Design the channel that takes the cooling air of an analyser down past its 20 W lamp and out through the floor. The datum is the floor's upper face at the channel's vertical centre line. The finned lamp house is a cylinder of 40 mm diameter. Its axis is horizontal, runs front to back 159 mm above the floor, and the house reaches from 27 mm in front of the centre line to 25 mm behind it. From 107 mm above the floor upward, a wall stands 33 mm behind. A fixed bar of 20 mm diameter runs front to back past the channel, its axis 37 mm to the left of the centre line and 113 mm above the floor. The house hangs on a rubber-mounted bench that can move 1.5 mm in every direction and must never touch your part. The bench is lowered in after your part is fitted, and slides forward by the last 8 mm. The outlet slots fill a 44 mm square of floor round the centre line. Two M4 studs stand 33 mm in front of and behind it. 120 a year.

This is a tall, thin tube with a foot and two deep notches. In sheet metal it would be folded and joined; at 120 a year, sintered PA12 gives it in one piece without a tool. It is built standing on its foot.

The tube is 52 × 50 mm outside with 1.5 mm walls, so its 49 × 47 mm inside takes in all the floor slots. It rises to 171 mm, 12 mm above the lamp's axis, and air enters at the open top.

Front and rear walls have U-shaped notches, 45 mm wide and open upward, so the lamp house can come down into them. They leave 2.5 mm round it, against 1.5 mm of movement. The side walls stand 4.5 mm from the house, which gives the air its way down. The left one passes the fixed bar with 1 mm to spare.

The 2 mm foot extends to 78 mm for the two studs. The wall's temperature beside the lamp has to be measured.

The model, in build123d:

```python
"""Lamp duct. The fan's air leaves through it: in at the top, down over the lamp house's fins and out through the base."""

from math import cos, dist, radians, sin
from build123d import *

def polar(radius, angle, centre=(0, 0)):
    return centre[0] + radius * cos(radians(angle)), centre[1] + radius * sin(radians(angle))


CLEARANCE = {1.6: 1.8, 2: 2.4, 3: 3.4, 4: 4.5, 5: 5.5, 6: 6.6}  # ISO 273, medium
FOOT_H = 20
COVER_T = 1.5
COVER_PLAY = 0.5
BASE_T = 3
BASE_Z = FOOT_H + COVER_T + COVER_PLAY
FLOOR_Z = BASE_Z + BASE_T
CAROUSEL_AT = (242, 184)
STATION_R = 42
SCAN_ANGLE = 180
SCAN_AT = polar(STATION_R, SCAN_ANGLE, CAROUSEL_AT)
BEAM_AT = (SCAN_AT[0] + 8, SCAN_AT[1])  # the lamp's axis lies at the height of this beam
BEAM_Z = BEAM_AT[1]
LAMP_HOUSE_D = 40
DUCT, DUCT_T, DUCT_R, DUCT_RISE, DUCT_GAP = (52, 50), 1.5, 3, 12, 2.5  # round the lamp house, clear of it as the bench floats
DUCT_FOOT_T, DUCT_STUDS = 2, [(0, -33), (0, 33)]

top = BEAM_Z - FLOOR_Z + DUCT_RISE
with BuildPart() as duct:
    with BuildSketch():
        RectangleRounded(DUCT[0], dist(*DUCT_STUDS) + 12, DUCT_R)
        with Locations(*DUCT_STUDS):
            Circle(CLEARANCE[4] / 2, mode=Mode.SUBTRACT)
    extrude(amount=DUCT_FOOT_T)
    with BuildSketch():
        RectangleRounded(*DUCT, DUCT_R)
    extrude(amount=top)
    with BuildSketch():
        RectangleRounded(DUCT[0] - 2 * DUCT_T, DUCT[1] - 2 * DUCT_T, DUCT_R - DUCT_T)
    extrude(amount=top, mode=Mode.SUBTRACT)
    with BuildSketch(Plane.XZ), Locations((0, top)):
        SlotCenterToCenter(2 * DUCT_RISE, LAMP_HOUSE_D + 2 * DUCT_GAP, rotation=90)
    extrude(amount=DUCT[1], both=True, mode=Mode.SUBTRACT)

result = duct.part
```
